A wrapping robot follows its pallet with a soft wheel on the end of an arm. This part is the wheel's upright axle, and also sets its height. Heights are from the underside of the wheel's hub.

- The hub is 101 long, with ball bearings for a 20 mm axle.
- A washer under the hub is held by an M8 screw from below.
- A collar 14 high sits just above the hub and is clamped by a set screw.
- The arm is a tube 30 high with a 20.5 hole. Its underside lies 120 up at the highest wheel setting, and an M8 set screw clamps the axle there.
- The wheel must go down by any amount up to 100 mm.
- The load presses on the wheel with up to 200 N, 40 up.
- Dry warehouse; 200 a year.

Any height within 100 mm means a plain shaft with no steps or cross holes where the arm can grip it, clamped wherever it stands. Drawn 20 mm S235 bar already has the diameter for the collar and the arm; the lathe cuts it to length, chamfers it and taps one end. It is then zinc plated; the 20.5 holes leave room for that.

The bearings don't. A full-size bar with 0.008 mm of zinc all round measures 20.016, and a bearing's bore may be as small as 19.990, so a pin left at 20 over its whole length could be 0.026 mm too thick for the wheel. Before plating, its lower 102 mm is therefore turned to 19.95 (+0/-0.03). With its zinc that is 19.966 at most, which leaves 0.024 in the smallest bore, and the wheel goes on from that end. This slight step stays below the arm at every height.

The length is 275 mm. With the wheel fully down, the top of the arm's tube lies 250 above the hub's underside, so 25 mm still stands out above it.

That lowest setting also bends the pin most: 200 N x 179 mm = 35.8 N m at the tube. Over a section modulus of 785 mm³ this is 46 MPa, which leaves plenty for knocks.

The M8 thread in the lower end is 16 deep and takes the washer's screw. The top has a 1 mm chamfer to enter the collar and the arm.

The part in build123d (millimetres):

```python
"""Feeler pin."""

from build123d import *

UP = (0, 0, 1)
CUT = Mode.SUBTRACT
PITCH = {3: 0.5, 4: 0.7, 5: 0.8, 6: 1, 8: 1.25, 10: 1.5, 12: 1.75}  # ISO 261 coarse threads
FEELER_HUB = (135, 236)
FEELER_TOP = 410
FEELER_SEAT = 19.95  # for the wheel's bearings, +0/-0.03 before plating


def at(point, z=UP, x=None):
    """The place of a piece whose own z runs along z."""
    return Location(Plane(origin=point, z_dir=z, x_dir=x))


def turned(profile, place=Location(), mode=Mode.ADD):
    """Revolves (diameter, z) corners about z. A third number is a chamfer."""
    with BuildSketch(Plane(place * Plane.XZ.location)) as section:
        Polygon(*[(p[0] / 2, p[1]) for p in profile], align=None)
        for p in profile:
            if len(p) > 2:
                chamfer(section.vertices().sort_by_distance((p[0] / 2, p[1], 0))[0], p[2])
    revolve(section.sketch, Axis(place.position, Plane(place).z_dir), mode=mode)


def tapped(d, depth, mouth, way):
    """A blind thread, with the tap drill's run-out and point."""
    core = round(d - PITCH[d] + 0.01, 1)
    floor = depth + 3 * PITCH[d]
    turned([(0, 0), (d, 0), (d, depth), (core, depth), (core, floor), (0, floor + 0.3 * core)], at(mouth, way), CUT)


length = FEELER_TOP - FEELER_HUB[0]
step = FEELER_HUB[1] - FEELER_HUB[0] + 1  # just above the hub
with BuildPart() as pin:
    turned([(0, 0), (FEELER_SEAT, 0, 0.5), (FEELER_SEAT, step), (20, step), (20, length, 1), (0, length)])
    tapped(8, 16, (0, 0, 0), UP)

result = pin.part
```
